The front ball bearing of a small servo motor needs a fixed piece that holds it in its bracket and covers it round the shaft. Heights are from the motor's mounting face, positive toward the shaft's tip.

- The bracket has a recess 47.5 mm across with its floor at −0.3 mm. Its rim ends at 3 mm, and nothing may stand past it.
- Three tapped M2 holes lie in the floor, evenly spaced on a 42 mm circle. Their screws' heads are 4 mm across.
- A loose ring, 28.2 mm bore and 32.6 mm outside, stands on the bearing's outer ring. Its front edge is bevelled to 31 mm and lies at 2.03 mm. Press on it and keep it centred.
- The bearing's outer ring is bonded in the bracket, against a lip behind it. The piece backs up the bond.
- A 15 mm shaft turns in the middle, with a circlip that sweeps 22 mm across and reaches 1 mm.
- Thrust toward the tip: 170 N.
- Damp workshop air.
- 60,000 a year.

The piece must reach over a turning circlip, press on a ring and stay below the rim. A domed disc can do all three, and at this volume it is stamped from 0.8 mm DC01 and blackened and oiled against rust; without the oil, the black layer hardly protects it in damp air.

The crown's underside stands 2.3 mm above the rim of the disc, so it lies at 2.0 mm. The ring stands at 2.03 mm, and with every size at its nominal the screws pull the plate down on it by 0.03 mm. The bearing's width alone may be 0.12 mm under, and then the ring has 0.09 mm of play. So the plate can't be counted on to press in every motor: the bond holds the bearing, and the plate stops it if the bond lets go. As drawn, that misses the need to press on the ring. To meet it, the rings must come in graded heights, and each motor must get the one that makes up for its bearing's measured width and stands about 0.03 mm above the crown's underside. The crown's top is at 2.8 mm, 0.2 mm inside the bracket's rim.

The crown is flat over 30.6 mm and then bends down at an inside radius of 1.6 mm, which centres the ring's 31 mm edge. The bend runs out at a radius of 18.9 mm, just before the screw heads begin at 19 mm, so they sit flat. The thrust is 57 N a screw before any prying.

A 16 mm hole clears the shaft by 0.5 mm a side. The outside, 47.2 mm, drops into the recess with 0.15 mm a side.

The model, in build123d:

```python
"""Bearing plate. z = 0 is the underside of its rim, at -0.3 mm from the motor's mounting face; z runs toward the shaft's tip."""

from math import acos, cos, degrees, radians, sin
from build123d import *

CLEAR = {1.6: 1.9, 2: 2.4, 3: 3.4}
PLATE_T, PLATE_D, PLATE_HOLE, CROWN_D, CROWN_H, PLATE_BEND = 0.8, 47.2, 16, 30.6, 2.3, 1.6
PLATE_SCREW_R = 21


def polar(radius, angle):
    return radius * cos(radians(angle)), radius * sin(radians(angle))


PLATE_SPOTS = [polar(PLATE_SCREW_R, 90 + 120 * k) for k in range(3)]


def plate_face(lift, rim):
    """The line of the plate's underside (lift 0) or top (lift PLATE_T), from the axis to the rim."""
    span = 2 * PLATE_BEND + PLATE_T
    angle = degrees(acos(1 - CROWN_H / span))
    foot = CROWN_D / 2 + span * sin(radians(angle))
    with BuildLine() as line:
        Line((0, CROWN_H + lift), (CROWN_D / 2, CROWN_H + lift))
        CenterArc((CROWN_D / 2, CROWN_H - PLATE_BEND), PLATE_BEND + lift, 90, -angle)
        CenterArc((foot, PLATE_BEND + PLATE_T), PLATE_BEND + PLATE_T - lift, 270 - angle, angle)
        Line((foot, lift), (rim, lift))
    return line.edges()


with BuildPart() as plate:
    with BuildSketch(Plane.XZ):
        with BuildLine():
            add(plate_face(0, PLATE_D / 2))
            add(plate_face(PLATE_T, PLATE_D / 2))
            Line((0, CROWN_H), (0, CROWN_H + PLATE_T))
            Line((PLATE_D / 2, 0), (PLATE_D / 2, PLATE_T))
        make_face()
    revolve()
    Hole(PLATE_HOLE / 2)
    with Locations(*PLATE_SPOTS):
        Hole(CLEAR[2] / 2)

result = plate.part
```
